- Seals the lid of a motor's terminal box against dust and water jets (IP55), and is reused when an electrician opens the box.
- Box rim: flat, 121 mm square outside. Its opening is 110 mm across one way and 107 the other, but steps in to 89 mm across at the corners to make room for the screws.
- Four M4 screws at 106 x 106 mm. Round each one the lid has a metal collar, 8 mm in diameter, that lands on the rim and fixes the gap at 1.6 mm.
- The lid's skirt leaves a space 122 mm square.
- Oil mist, damp, moderate heat.
- 20,000 a year.

With the gap fixed at 1.6 mm, thickness decides the seal. A 2 mm sheet is squeezed by 0.4 mm, a fifth. That closes small faults in a cast rim without asking much of four M4 screws, as the rubber is soft, 40 Shore A. Nitrile stands oil mist.

The piece is cut flat on a steel-rule die. It is 121 mm square, like the rim, and its window follows the opening: 110 mm across, stepping in to 90 at the corners. The sides are then 5.5 mm wide and rest fully on metal.

The corner holes are 8.5 mm, which clears the collars by 0.25 mm all round. At least 3 mm of rubber is left round each hole, so the corners don't tear when the sheet is stripped from the die.

The part in CadQuery (millimetres):

```python
"""Lid gasket."""

import cadquery as cq

GASKET_T = 2
COLLAR_R = 4  # the lid's collars round the screws stop the squeeze
RIM_W = 121
LID_PITCH = 106


def gasket_window(half, notch):
    """A gasket's opening, which steps in round the four screws."""
    return (
        cq.Workplane("XY")
        .box(2 * half, 2 * notch, GASKET_T)
        .union(cq.Workplane("XY").box(2 * notch, 2 * half, GASKET_T))
        .edges("|Z and (>X or <X or >Y or <Y)")
        .fillet(2)
        .edges("|Z")
        .edges(cq.selectors.BoxSelector((-notch - 1, -notch - 1, -GASKET_T), (notch + 1, notch + 1, GASKET_T)))
        .fillet(5)
    )


GASKET_CORNER = 3

result = (
    cq.Workplane("XY")
    .box(RIM_W, RIM_W, GASKET_T)
    .edges("|Z")
    .fillet(GASKET_CORNER)
    .faces(">Z")
    .workplane(origin=(0, 0, 0))
    .rarray(LID_PITCH, LID_PITCH, 2, 2)
    .hole(2 * COLLAR_R + 0.5)
    .cut(gasket_window(55, 45))
)
```
